Requirements for the charging contact on the back of an indoor robot:

- The robot backs onto a dock with two sprung contact fingers, one above the other, 40 mm apart. Each finger meets one of these contacts and passes 6 A.
- The robot may arrive 30 mm to either side and 3 mm high or low; the finger must still land on metal.
- The contact lies on a flat plastic panel, 2.5 mm thick, with two 3.4 mm holes on a level line, 60 mm apart and evenly about the centre. Cable and fixings are behind the panel.
- A rubber bumper stands 8 mm proud of the panel, and the contact must stay behind it.
- Dry indoor air, several dockings a day, within reach of hands and cleaning cloths.
- 4,000 pieces a year.

A sideways error of 30 mm asks for a long bar, not a button. I make it 96 mm long and 12 high: the finger can land 30 mm off and still be 18 mm from the end, and 3 mm high or low leaves 3 mm of metal. Two such bars 40 mm apart keep 28 mm between the poles.

Brass carries 6 A easily through the 18 mm² left beside a hole, and nickel plating keeps the surface from tarnishing. At 2 mm thick the bar stays 6 mm behind the bumper.

The outline is a plain slot shape with full round ends, so it has no corners to catch a cloth. It is laser cut without a tool, then tumbled to take off the burr. Two 3 mm holes, 60 mm apart, take pressed-in M3 studs. They hold the bar and carry the current through the panel, with no screw head on the contact face.

CAD program (FreeCAD, mm):

```python
"""Dock contact."""

import FreeCAD as App
import Part
from FreeCAD import Vector

SHEET = 2  # the bar's thickness
SIDES = (-1, 1)
CONTACT_L = 96
CONTACT_W = 12
CONTACT_PITCH = 60


def slot(length, width):
    r = width / 2
    x = length / 2 - r
    return Part.Face(Part.Wire([
        Part.LineSegment(Vector(-x, -r, 0), Vector(x, -r, 0)).toShape(),
        Part.Arc(Vector(x, -r, 0), Vector(x + r, 0, 0), Vector(x, r, 0)).toShape(),
        Part.LineSegment(Vector(x, r, 0), Vector(-x, r, 0)).toShape(),
        Part.Arc(Vector(-x, r, 0), Vector(-x - r, 0, 0), Vector(-x, -r, 0)).toShape(),
    ]))


bar = slot(CONTACT_L, CONTACT_W).extrude(Vector(0, 0, SHEET))
for s in SIDES:
    bar = bar.cut(Part.makeCylinder(3 / 2, SHEET + 2, Vector(s * CONTACT_PITCH / 2, 0, -1)))

result = bar
Part.show(result)
```
